Operators and service staff must be able to read a machine table's identity and ratings for as long as it is in use. This part carries them on the front of the table's iron base.

- Place: a flat, painted upright face, 105 mm wide, that reaches from 51 to 126 mm above the base's underside. The part's middle lies 83 mm above the underside and 51 mm from the base's end.
- The iron there is 18 mm thick and may be tapped 8 mm deep.
- Text field: at least 42 × 20 mm, with nothing standing in it.
- It carries no load, but is wetted by flood coolant and brushed by chips every day.
- 200 a year, which doesn't pay for a blanking die.

A flat plate is enough, since the base's face is flat and nothing loads it. It is laser-cut from 1 mm aluminium 5052-H32, which needs no die, then engraved, deburred and anodised against the coolant.

A blank plate would miss the main need, and coolant and chips would wear off text that is only printed on the surface. So the identity and ratings are engraved 0.2 mm deep between the screws before the plate is anodised, which leaves 0.8 mm of metal under the letters. Six lines, with capitals 2.5 mm high in strokes 0.3 mm wide, take about 38 × 19 mm of the field. They give the table's 230 V, 1.8 kW, 6.9 bar of air and 36 kg load. The maker's name and the serial number in the program are stand-ins, to be replaced for each plate before it is engraved.

The size follows from the text. Two M3 screws sit at the ends, 48 mm apart, in 3.4 mm holes. Their heads are 5.7 mm across, so 48 − 5.7 = 42.3 mm stays clear between them for the 42 mm field. A height of 22 mm holds the 20 mm of text.

The plate is 56 mm long, which leaves 2.3 mm of metal between each hole and the end. The corners are rounded to 2 mm, so they don't catch a hand or a cleaning rag.

The part in OpenSCAD (millimetres):

```openscad
// Data plate.

$fn = 96;

CLEAR_3 = 3.4;  // M3 screws
DATA_W = 56;
DATA_H = 22;
DATA_T = 1;
DATA_SCREWS = 48;

MAKER = "MAKER";  // stand-ins: replace both for each plate, with at most 17 capitals and digits
SERIAL = "SN 0001";
LINES = [MAKER, "ROTARY TABLE 160", SERIAL, "230 V 1.8 kW", "AIR 6.9 bar", "LOAD 36 kg"];
LINE_PITCH = 3.2;
LETTER_W = 1.6;  // between the middles of the strokes, as is the height
LETTER_H = 2.2;
LETTER_PITCH = 2.4;
CUT_W = 0.3;
CUT_DEEP = 0.2;  // engraved before anodising

// The cutter's way through each letter, by points a to r: three to a row, from the top left. A blank lifts the cutter.
LETTERS = " .0123456789ABCDEFGHIJKLMNOPQRSTUVWXYZabgkr";
STROKES = [
    "", "nn",
    "bdjnlfb", "dbn mo", "dbfmo", "dbfhlnj", "nbjl", "caghlnj", "fbdjnlhg", "acn", "hdbfhjnlh", "jnlfbdhi",
    "mdbfo gi", "mabfhlnm gh", "fbdjnl", "mabflnm", "camo gh", "cam gh", "fbdjnlih", "am co gi", "ac bn mo",
    "clnj", "am cgo", "amo", "mahco", "maoc", "acoma", "mabfhg", "bdjnlfb ko", "mabfhg ho",
    "fbdhlnj", "ac bn", "ajnlc", "anc", "amhoc", "ao cm", "ahc hn", "acmo",
    "ofegjno", "amnlied", "onjgefrp", "am fj ho", "dm gef"
];

radius = 2;
eps = 0.01;

module outline(w, h, radius) {
    offset(r = radius)
        square([w - 2 * radius, h - 2 * radius], center = true);
}

function point(name) =
    let (k = search(name, "abcdefghijklmnopqr")[0])
    [(k % 3) * LETTER_W / 2, (4 - floor(k / 3)) * LETTER_H / 4];

module letter(path) {
    for (i = [0 : 1 : len(path) - 2])
        if (path[i] != " " && path[i + 1] != " ")
            hull()
                for (name = [path[i], path[i + 1]])
                    translate(point(name))
                        circle(d = CUT_W, $fn = 8);
}

module lettering() {
    for (i = [0 : len(LINES) - 1])
        for (j = [0 : len(LINES[i]) - 1])
            translate([(j - (len(LINES[i]) - 1) / 2) * LETTER_PITCH - LETTER_W / 2,
                       ((len(LINES) - 1) / 2 - i) * LINE_PITCH - LETTER_H / 2])
                letter(STROKES[search(LINES[i][j], LETTERS)[0]]);
}

difference() {
    linear_extrude(height = DATA_T)
        outline(DATA_W, DATA_H, radius);

    for (s = [-1, 1])
        translate([s * DATA_SCREWS / 2, 0, -eps])
            cylinder(d = CLEAR_3, h = DATA_T + 2 * eps);

    translate([0, 0, DATA_T - CUT_DEEP])
        linear_extrude(height = CUT_DEEP + eps)
            lettering();
}
```
